Sideways jolts try to push our generating set's radiator frame out of square. Please design the brace for its two lower corners; one design should serve both.

Datum: the frame's lower outside corner, on its front face.

- The sill's front edge is 10 mm high and runs inward from the datum.
- Above it stands the side channel. Its front lip is 26 mm wide, flush with the sill's edge, and its outside bend has 6 mm radius.
- Behind the opening, the bottom tank lies 6 mm back and reaches 90 mm up. The matrix begins there, 10 mm back. Hot air leaves through it, so cover as little as possible.

The full radiator weighs about 85 kg, with its centre 540 mm above the datum. The header tank bolted to its top adds about 25 kg with its coolant, centred 1,215 mm above the datum. Allow a sideways jolt equal to their weights, 830 N and 245 N, shared by the two corners. Yearly need: 80.

A diagonal strap across the corner turns the racking moment into plain pull or push. It is laser-cut from 3 mm S235 and welded to the front of lip and sill. Being flat, the same piece turned over fits the other corner.

The strap is about 35 mm wide, and its centre line passes 132 mm from the corner. Half the jolt gives 415 × 540 + 122.5 × 1,215 = 373 N m, hence 2.8 kN along the strap and 27 MPa.

Push decides the thickness. Over the free 213 mm, counted as hinged, the strap buckles at π² × 210,000 × 78 / 213² = 3.6 kN. At 2 mm thick it would buckle at 1.1 kN.

The upper end starts 8 mm in from the side, clear of the channel's bend, and overlaps the lip by 18 mm. The lower end covers the sill's full 10 mm edge. The strap hides less than 1% of the matrix.

CAD program (build123d, mm):

```python
"""Radiator gusset. Y runs inward and Z up from the datum; X = 0 is mid-thickness, 1.5 mm in front of the frame's front face."""

from math import acos, sin, tan
from build123d import *

X, Y, Z = Vector(1, 0, 0), Vector(0, 1, 0), Vector(0, 0, 1)
ADD = Mode.ADD


def about(middle, half):
    return middle - half, middle + half


def rounded(points, radii, closed):
    """A wire through the points, with its corners rounded."""
    points, edges, marks = [Vector(*p) for p in points], [], []
    for k, (p, r) in enumerate(zip(points, radii)):
        if not r or not closed and k in (0, len(points) - 1):
            marks.append((p, None, p))
            continue
        a, b = (points[k - 1] - p).normalized(), (points[(k + 1) % len(points)] - p).normalized()
        half = acos(a.dot(b)) / 2
        marks.append((p + a * (r / tan(half)), p + (a + b).normalized() * (r / sin(half) - r), p + b * (r / tan(half))))
    for k, (start, middle, end) in enumerate(marks):
        if middle is not None:
            edges.append(Edge.make_three_point_arc(start, middle, end))
        following = marks[(k + 1) % len(marks)][0]
        if (closed or k < len(marks) - 1) and (following - end).length > 1e-6:
            edges.append(Edge.make_line(end, following))
    return Wire(edges)


def outline(points):
    return Face(rounded([p[:2] for p in points], [p[2] if len(p) > 2 else 0 for p in points], True))


def station(axis, at):
    return {"X": Plane.YZ.offset(at), "Y": Plane.XZ.offset(-at), "Z": Plane.XY.offset(at)}[axis]


def prism(axis, span, *sections, mode=ADD):
    """Outlines or faces, extruded along an axis."""
    faces = [station(axis, span[0]) * (s if isinstance(s, Face) else outline(s)) for s in sections]
    extrude(faces, span[1] - span[0], dir={"X": X, "Y": Y, "Z": Z}[axis], mode=mode)


with BuildPart() as p:
    prism("X", about(0, 1.5), [(8, 150), (165, 0), (215, 0), (8, 200)])

result = p.part
```
